Leads leave a drone's equipment bay through a channel in its foam belly. Rain that reaches the channel must not run forward into the bay, so the channel needs a stopper that fits round the leads.

- The channel's roof is 18 mm wide. Its sides open downward by 1.5° each, and the belly plate closes it about 20.5 mm below the roof.
- Two power leads of 4.5 mm lie side by side, centred 11 mm below the roof.
- Three thin leads of 1.5 mm lie side by side directly under the roof, 4.7 mm wide together.
- All leads already have their plugs on when the stopper is fitted, from below. It is glued in place.
- Up to 10 mm of channel length is free.
- 400 a year.

Because the plugs are already on, a stopper with closed holes can't be threaded over the leads. It has to open.

I cut it from 5 mm closed-cell foam sheet, which doesn't soak up water, spreads by hand and closes again. The outline follows the channel, 18 mm at the top and about 19 mm at the foot. A slot of 9.2 × 4.6 mm holds the power pair with hardly any play. A slit 1 mm wide runs from it up to the top edge, and the leads go in through it. At the top the slit widens into a notch of 4.8 mm, which takes the three thin leads against the roof.

The glue that beds the stopper also fills the slit and the gaps between the round leads. The profile is the same through the whole thickness, so a laser cuts it from flat sheet in one pass with no tool.

The model, in CadQuery:

```python
"""Channel seal. It keeps water out of the bay. Its slit opens to slip over the leads, and is shut with the glue that beds them.
It is drawn in section: x runs across the channel, and y is the height above the aircraft's zero, so the channel's roof lies at y = 23 and the foot at the wing's lower skin. z runs along the leads."""

import math
import cadquery as cq

TIP_X, KINK_X = 495, 208  # end of the foam; start of the straight outer panel
TAIL_Y, TIP_TAIL_Y = 534, 641  # trailing edge inboard and at the tip
CHORD_PERCENT = (3, 10, 22, 38, 54, 70, 85, 100)
SECTIONS = (
    (0, 0, 39.5, (64, 81.5, 92, 92, 81.5, 69, 65, 61), (18, 6, 1.3, 1.3, 3, 4.5, 5.5, 6.5)),
    (28, 3, 39.5, (63.3, 80.6, 91, 91, 81, 67.5, 60, 47), (18.5, 7, 2, 2, 4, 7.5, 11.5, 18)),
    (48, 10.3, 39, (61.5, 78.8, 88.3, 88.4, 79, 64.5, 48.7, 32), (19.5, 8.8, 3.7, 3.4, 5.6, 10.7, 15.4, 23)),
    (72, 26.3, 38, (58, 74.8, 83, 82.4, 73.3, 57.4, 39.7, 24.5), (20.8, 12, 6.8, 6, 8.3, 13.2, 17.4, 22)),
    (98, 58.7, 36.5, (52.6, 67.8, 75, 73, 64.5, 50, 35, 24.3), (22.6, 15.4, 11, 9.8, 12.2, 16, 19.7, 22.3)),
    (124, 107, 34.5, (47.3, 59.3, 66, 63.7, 56.5, 45, 34.2, 28.6), (24.3, 18.3, 15, 13.6, 15.6, 18.8, 22.2, 26.6)),
    (150, 151.3, 33, (43.2, 52.4, 58.3, 57.6, 51.5, 42.6, 34.8, 32.2), (25.4, 20.4, 17.6, 16.6, 18, 20.8, 24.3, 30.2)),
    (178, 183, 32.2, (40.5, 48.2, 53.4, 54, 49, 41.8, 34.7, 33), (25.8, 21.4, 19, 18.3, 19.2, 22, 25.5, 31)),
    (KINK_X, 211, 31.6, (38.8, 46, 51, 51.8, 47.6, 41, 34.7, 33.4), (25.6, 21.6, 19.3, 18.8, 19.7, 22.4, 26, 31.4)),
    (TIP_X, 489, 22, (26, 30, 33.2, 35, 35, 34.2, 33.6, 33.6), (19, 18, 18, 18.8, 20.8, 23.7, 27.5, 31.6)),
)


def spline(knots, values, first=None, last=None):
    """A cubic spline through the values, with the given end slopes or with free ends."""
    n = len(knots)
    h = [b - a for a, b in zip(knots, knots[1:])]
    d = [(b - a) / s for a, b, s in zip(values, values[1:], h)]
    rows = [[0, 2, 1, 3 * d[0]] if first is None else [0, 1, 0, first]]
    rows += [[h[i], 2 * (h[i - 1] + h[i]), h[i - 1], 3 * (h[i] * d[i - 1] + h[i - 1] * d[i])] for i in range(1, n - 1)]
    rows += [[1, 2, 0, 3 * d[-1]] if last is None else [0, 1, 0, last]]
    for above, row in zip(rows, rows[1:]):
        f = row[0] / above[1]
        row[1], row[3] = row[1] - f * above[2], row[3] - f * above[3]
    m = [0] * (n + 1)
    for i in reversed(range(n)):
        m[i] = (rows[i][3] - rows[i][2] * m[i + 1]) / rows[i][1]

    def at(t):
        i = min(max(sum(k <= t for k in knots) - 1, 0), n - 2)
        s = (t - knots[i]) / h[i]
        return values[i] + h[i] * s * (m[i] + s * (3 * d[i] - 2 * m[i] - m[i + 1] + s * (m[i] + m[i + 1] - 2 * d[i])))

    return at


def spanwise(values):
    """One column of SECTIONS along the span: curved over the body, straight along the outer panel."""
    slope = (values[-1] - values[-2]) / (TIP_X - KINK_X)
    inner = spline([row[0] for row in SECTIONS[:-1]], values[:-1], 0, slope)
    return lambda x: inner(x) if x < KINK_X else values[-2] + slope * (x - KINK_X)


U_KNOTS = [math.sqrt(p / 100) for p in (0, *CHORD_PERCENT)]
U_ROUND = [-u for u in U_KNOTS[:0:-1]] + U_KNOTS
COLUMNS = [spanwise(c) for c in zip(*[(y, *lower[::-1], z, *upper) for _, y, z, upper, lower in SECTIONS])]


def aerofoil(x):
    """Leading-edge station, chord, and height as a function of u."""
    nose, *heights = (column(abs(x)) for column in COLUMNS)
    tail = TAIL_Y + (TIP_TAIL_Y - TAIL_Y) * max(abs(x) - KINK_X, 0) / (TIP_X - KINK_X)
    return nose, tail - nose, spline(U_ROUND, heights)


def skin_z(x, y, side=1):
    """Height of the upper (1) or lower (-1) skin."""
    nose, chord, height = aerofoil(x)
    return height(side * math.sqrt(max(y - nose, 0) / chord))


FOAM_DRAFT = 1.5
CHANNEL_W = 18
CHANNEL_Z = 23
LEAD_W = 5
SEAL_Y, POWER_D, POWER_Z, THIN_D, THIN_Z = 268, 4.5, 12, 1.5, CHANNEL_Z - 0.9  # where the leads leave the bay

foot = skin_z(CHANNEL_W / 2, SEAL_Y, -1)
flare = (CHANNEL_Z - foot) * math.tan(math.radians(FOAM_DRAFT))
thin_floor = THIN_Z - THIN_D / 2

thin_leads = (
    cq.Workplane("XY", origin=(0, thin_floor, 0))
    .box(3.2 * THIN_D, CHANNEL_Z + 1 - thin_floor, LEAD_W, centered=(True, False, False))
    .edges("|Z")
    .fillet(0.5)
)

seal = (
    cq.Workplane("XY")
    .polyline(
        [
            (-CHANNEL_W / 2 - flare, foot),
            (CHANNEL_W / 2 + flare, foot),
            (CHANNEL_W / 2, CHANNEL_Z),
            (-CHANNEL_W / 2, CHANNEL_Z),
        ]
    )
    .close()
    .extrude(LEAD_W)
    # power leads
    .moveTo(0, POWER_Z)
    .slot2D(2 * POWER_D + 0.2, POWER_D + 0.1)
    .cutBlind(LEAD_W)
    # slit
    .moveTo(0, POWER_Z)
    .rect(1, CHANNEL_Z - POWER_Z, centered=(True, False))
    .cutBlind(LEAD_W)
    .cut(thin_leads)
)

result = seal
```
